The two rear posts of our tug hold up its upper frame and end in the push handle. Left and right should be the same part, 600 a year.

Heights are from the floor. The foot stands in a socket for 28 mm pipe, on a stop at 233 mm. Clamps for 28 mm pipe grip the post anywhere between there and 781 mm. The highest rail is at 770, but it runs across the tug; the highest that braces the post fore and aft is at 565.

The handle is a pipe across the tug, 856 mm high and 50 mm behind the posts' axis. At each end it has an elbow that takes the post's end square to the handle, at any angle round it. The elbow's stop is 18 mm short of the handle's axis.

Someone who pushes the tug and its trolley by hand puts up to 400 N on the handle, shared by both posts. The tug works indoors, and hands touch these posts daily.

The post could stay straight and carry the handle on brackets, but one bend does it without any more parts. The pipe is 28 × 1 mm mild steel, as the clamps need.

It runs straight for 550 mm, up to 783 mm, just above the top clamp. There it leans back by 45° on a radius of 56 mm and ends after another 30 mm, on the elbow's stop. The radius is twice the pipe's diameter. The outside stretches by about 14 / 56 = 25%, which mild steel takes with a mandrel inside. The bender's clamp needs about two diameters of straight pipe past the bend, so that end is left at least 56 mm long and cut to 30 mm after bending.

Above the rail at 565 the handle's lever is 291 mm. Half of 400 N gives 58 N m, and the pipe's 553 mm³ carries that at 105 MPa.

The bend lies in one plane, so the same part fits both sides. There are no holes, as everything is clamped or bonded. Powder coating gives a smooth surface for hands.

The model, in CadQuery:

```python
"""Rear post. Its top leans back, toward +y, to carry the push handle. z = 0 is its foot, 233 mm above the floor."""

import math

import cadquery as cq

PIPE_D, PIPE_WALL = 28, 1
PIPE_R = PIPE_D / 2
CUP_STOP = 18
LOW = 215
HANDLE_BEND_Z, HANDLE_ANGLE, HANDLE_R, HANDLE_RUN = 783, 45, 56, 48

lean = math.radians(HANDLE_ANGLE)
path = (
    cq.Workplane("YZ")
    .lineTo(0, HANDLE_BEND_Z - LOW - CUP_STOP)
    .tangentArcPoint((HANDLE_R * (1 - math.cos(lean)), HANDLE_R * math.sin(lean)))
    .polarLine(HANDLE_RUN - CUP_STOP, 90 - HANDLE_ANGLE)
)

result = cq.Workplane("XY").circle(PIPE_R).circle(PIPE_R - PIPE_WALL).sweep(path)
```
